In a robot's wrist joint, a ball bearing of 42 mm outside diameter sits flush with the end face of its housing. Something must keep it from creeping out, without touching what turns inside it.

Measured from the joint's axis and that face:

- The bearing's outer ring offers a flat land from 38.4 to 42 diameter.
- A retaining ring on the turning shaft stands 1.5 mm out of the face, and its ears sweep a radius of 19.3.
- A cap, 57 outside with a 32 bore, covers the end. Its eight M3 screws pass on a radius of 24 into the housing.
- The housing's face is 68 across.
- End load is at most 84 N, the weight of tool and load with the axis upright.
- Splashes and handling.
- One for each robot, 50 a year.

A flat ring under the cap does the job, held by the cap's own screws. It is laser-cut from 2 mm 5052 sheet and left bright; nothing on it needs machining.

The hole decides the part. At 39 mm it would overlap the bearing's outer ring by 1.5 mm all round, yet clear the turning ears by only 0.2, and that when centred. Nothing but the screws centres it, and in their 3.4 holes it can shift by 0.2, so it could touch the ears. The hole is therefore 40 mm: with the same shift that leaves at least 0.5 mm to the ears and 0.8 mm of overlap, which still carries 84 N easily.

The thickness decides the rest. The cap's 32 bore would rub on the retaining ring, so the sheet must hold the cap off: 2.0 less 1.5 leaves 0.5 mm. Eight 3.4 holes pass the M3 screws. The outside is 66, which shows a narrow bright edge round the cap and stays 1 mm inside the housing's face.

The part in FreeCAD (millimetres):

```python
"""Wrist trim ring."""

import math

import FreeCAD as App
import Part
from FreeCAD import Vector

CLEARANCE = {3: 3.4, 4: 4.5, 5: 5.5, 6: 6.6, 8: 9}  # ISO 273
WRIST_CAP_BOLTS_R = 24
WRIST_TRIM_D = 66
WRIST_TRIM_T = 2


def polar(r, degrees):
    return r * math.cos(math.radians(degrees)), r * math.sin(math.radians(degrees))


def ring(r, count, start=0):
    return [polar(r, start + 360 * k / count) for k in range(count)]


trim = Part.makeCylinder(WRIST_TRIM_D / 2, WRIST_TRIM_T)
holes = [Part.makeCylinder(20, WRIST_TRIM_T)]  # clears the turning ears even when the ring has shifted on its screws
for x, y in ring(WRIST_CAP_BOLTS_R, 8):
    holes.append(Part.makeCylinder(CLEARANCE[3] / 2, WRIST_TRIM_T, Vector(x, y, 0)))
trim = trim.cut(holes)

result = trim
Part.show(result)
```
